A robot's motor harness, 25 mm thick, enters the elbow through a round opening. A hatch must close that opening and carry the harness's cable gland.

- The opening is Ø54 in a flat machined boss of Ø82, with four M4 threads on a Ø68 circle, at 45° to the vertical. The opening's centre is the datum.
- The gland sits in the centre. Its M32 thread is 11 mm long and screws into a potted cable splitter behind the hatch, which needs at least 7 mm of it.
- The harness tugs at the gland each time the elbow moves.
- Splash-proof joint with the boss, IP54.
- 300 a year.

The gland and the splitter clamp the hatch between them, so the hatch needs no thread of its own. A plain Ø32.4 hole lets the M32 thread pass.

That makes it a flat disc, laser cut from S235. At 3 mm it leaves 8 mm of the gland's thread for the splitter, which is more than the 7 mm asked. Steel at that thickness is stiff over a 54 mm opening, where the harness pulls.

The disc is Ø80, 1 mm inside the boss's edge all round. It overlaps the opening by 13 mm, enough land for a bead of liquid gasket. The four Ø4.5 holes leave 3.75 mm of metal to the rim.

The model, in build123d:

```python
"""Harness hatch."""

import math
from build123d import *

CLEAR = {3: 3.4, 4: 4.5, 5: 5.5, 6: 6.6, 8: 9, 10: 11, 12: 13.5, 16: 18}


def circle_of(d, count, start=0, at=(0, 0)):
    return angles_on(d, [start + 360 * k / count for k in range(count)], at)


def angles_on(d, angles, at=(0, 0)):
    return [(at[0] + d / 2 * math.cos(math.radians(a)), at[1] + d / 2 * math.sin(math.radians(a))) for a in angles]


HATCH_AT = (180, 192)
HATCH = 82
HATCH_SHEET = 3
HATCH_SCREWS = circle_of(68, 4, 45, HATCH_AT)
GLAND = 32
UNIT = {"x": Vector(1, 0, 0), "y": Vector(0, 1, 0), "z": Vector(0, 0, 1)}
ACROSS = {"x": Plane.YZ, "y": Plane.XZ, "z": Plane.XY}
CENTRE = [(0, 0)]


def point(axis, at, t):
    """The point at t on the line along axis; at gives the two other coordinates in order."""
    return Vector({"x": (t, *at), "y": (at[0], t, at[1]), "z": (*at, t)}[axis])


def spot(axis, at, t, way=1):
    """A place on that line whose z points along it, or against it."""
    return Plane(point(axis, at, t), ACROSS[axis].x_dir, UNIT[axis] * way).location


def spots(axis, places, t, way=1):
    return [spot(axis, at, t, way) for at in places]


def outline(corners):
    """A face from corners (x, y) or (x, y, radius)."""
    points, runs = [Vector(c[0], c[1]) for c in corners], []
    for k, corner in enumerate(corners):
        here, radius = points[k], corner[2] if len(corner) > 2 else 0
        back, on = (points[k - 1] - here).normalized(), (points[(k + 1) % len(points)] - here).normalized()
        half = math.radians(back.get_angle(on)) / 2
        if radius:
            leg = radius / math.tan(half)
            runs.append((here + back * leg, here + (back + on).normalized() * radius * (1 / math.sin(half) - 1), here + on * leg))
        else:
            runs.append((here,))
    edges = []
    for run, after in zip(runs, runs[1:] + runs[:1]):
        if len(run) == 3:
            edges.append(Edge.make_three_point_arc(*run))
        if (after[0] - run[-1]).length > 1e-6:
            edges.append(Edge.make_line(run[-1], after[0]))
    return Face(Wire(edges))


def turned(profile, axis="z", places=CENTRE, edge=0, mode=Mode.ADD):
    """Revolves a profile of (diameter, along) or (diameter, along, radius); edge breaks its square outside corners."""
    profile = [p for p, before in zip(profile, profile[-1:] + profile) if p[:2] != before[:2]]
    points = [Vector(p[0] / 2, p[1]) for p in profile]
    turn = sum(a.cross(b).Z for a, b in zip(points, points[1:] + points[:1]))
    corners = []
    for k, here in enumerate(points):
        a, b = (here - points[k - 1]).normalized(), (points[(k + 1) % len(points)] - here).normalized()
        if edge and here.X and abs(a.dot(b)) < 1e-6 and a.cross(b).Z * turn > 0:
            corners += [tuple(here - a * edge)[:2], tuple(here + b * edge)[:2]]
        else:
            corners.append((here.X, here.Y, *profile[k][2:]))
    solid = revolve(Plane.XZ * outline(corners), Axis.Z, mode=Mode.PRIVATE).solid()
    add([solid.moved(place) for place in spots(axis, places, 0)], mode=mode)


def steps(outside, inside=()):
    """A turned profile from runs of (diameter, from, to), both listed the same way."""
    rim = [(d, t) for d, *ends in outside for t in ends]
    bore = [(d, t) for d, *ends in inside for t in ends] or [(0, rim[0][1]), (0, rim[-1][1])]
    return rim + bore[::-1]


def rod(d, start, end, axis="z", places=CENTRE, bore=0, edge=0, mode=Mode.ADD):
    turned(steps([(d, start, end)], [(bore, start, end)]), axis, places, edge, mode)


def drill(d, start, end, axis="z", places=CENTRE):
    rod(d, start, end, axis, places, mode=Mode.SUBTRACT)


with BuildPart() as part:
    rod(HATCH - 2, 0, HATCH_SHEET, bore=GLAND + 0.4)
    drill(CLEAR[4], 0, HATCH_SHEET, places=[(x - HATCH_AT[0], z - HATCH_AT[1]) for x, z in HATCH_SCREWS])

result = part.part
```
